- A fixing block for the ABS covers of a driverless truck. One design must serve all ten places, 3000 a year.
- Datum: the axis of the M6 screw.
- Four stand inside the front covers, whose inner face is 30 mm from the axis. They work in pairs, above and below a 15 mm steel deck. One M6 x 80 screw with a 1.6 mm washer goes down through the upper block into the lower.
- Four stand in a screen housing, between its inside face and a back plate parallel to it, 48 mm away. The screw's axis is square to both.
- Two stand end-on behind a side cover and take a knob's M6 x 14 stud.
- Threads are bought heat-set inserts, 8 mm long, for a 7 mm hole.
- No screw may show on the covers. Loads are hand pulls only.

The covers are ABS and must show no screws, so the block is ABS too and is solvent-bonded from inside. It is sawn from bar and drilled.

The screen housing fixes the length at 48 mm. The front covers fix the distance from the axis to the bonded face at 30 mm. On the other side 10 mm is enough, which leaves 6.5 mm of wall round the hole. With a width of 30 mm the section is 30 x 40.

It can be bonded by its long face, up to 30 × 48 = 1440 mm², or by its end, with about 1160 mm² round the hole.

The 7 mm hole runs right through. It takes an insert at either end and also clears an M6 screw, so the same block works as the upper or lower half of a pair. There the long screw reaches 15 mm into the lower block, well past its 8 mm insert.

CAD program (build123d, mm):

```python
"""Cover block."""

from build123d import *

BLOCK_W = 30
BLOCK_L = 48
BLOCK_REACH = 30
BLOCK_RIM = 10
INSERT_D = 7


def both(half):
    """The corners of a symmetric outline from those of its right half."""
    return [*half, *((-p[0], *p[1:]) for p in reversed(half))]


def outline(corners):
    """A face through corners (x, y) or (x, y, radius)."""
    if sum(a[0] * b[1] - a[1] * b[0] for a, b in zip(corners, [*corners[1:], corners[0]])) < 0:
        corners = corners[::-1]
    with BuildSketch() as flat:
        Polygon(*(c[:2] for c in corners), align=None)
        for c in corners:
            if len(c) > 2:
                fillet(flat.vertices().sort_by_distance((*c[:2], 0))[0], c[2])
    return flat.sketch


def holes(d, points):
    """Round holes in the sketch being drawn."""
    with Locations(*points):
        Circle(d / 2, mode=Mode.SUBTRACT)


with BuildPart() as block:
    with BuildSketch():
        add(outline(both([(BLOCK_W / 2, -BLOCK_REACH), (BLOCK_W / 2, BLOCK_RIM)])))
        holes(INSERT_D, [(0, 0)])
    extrude(amount=BLOCK_L)

result = block.part
```
